Steel straps run along both flanks of a row of eight lithium cells in an earthed metal housing, and a second insulating layer is wanted there in case a cell's thin wrap gets scuffed. Each flank is 414 mm long and 115.5 mm high, made up of eight 50 mm wide cell faces with 2 mm foam pads between them; the straps pass 1.5 mm away from it and are pushed on after this layer is in place. The module works at up to 58.4 V, and 160,000 pieces a year are needed.

A flat flank needs only a flat sheet, so this is polycarbonate film, cut on a steel-rule die. It is self-adhesive: it stays put while the straps are pushed past, and needs no clip in a 1.5 mm gap. The grade is flame-retardant (V0), as it lies against lithium cells.

One sheet covers all eight cells. Separate pieces would leave edges at every pad, just where two cells at different voltages meet.

At 0.5 mm the film insulates far beyond 58.4 V; the thickness is there to stand scuffing. It leaves 1 mm of air to the straps, so that they do not drag on it.

The sheet is as long as the row, 414 mm, and 114 mm high. That is 0.75 mm short of the cells' edges above and below, so a sheet stuck on slightly too high or low does not stand proud of the row. The corners are rounded by 2 mm, so that they do not catch and peel.

The model, in build123d:

```python
"""Side sheet."""

from build123d import *

FILM = 0.5
CORNER_R = 2  # the sheet's corners
CELLS = 8
CELL = (50, 160, 115.5)
PAD_T = 2
PITCH = CELL[0] + PAD_T
CELLS_L = CELLS * PITCH - PAD_T
SIDE_SHEET = (CELLS_L, CELL[2] - 1.5, FILM)
MIDDLE = [(0, 0)]


def rects(w, h, r=0, z=0, at=MIDDLE, plane=Plane.XY):
    with BuildSketch(plane.offset(z)) as s:
        with Locations(*at):
            RectangleRounded(w, h, r) if r else Rectangle(w, h)
    return s.sketch


def flat_sheet(w, h, t, r=CORNER_R):
    with BuildPart() as p:
        extrude(rects(w, h, r), t)
    return p.part


result = flat_sheet(*SIDE_SHEET)
```
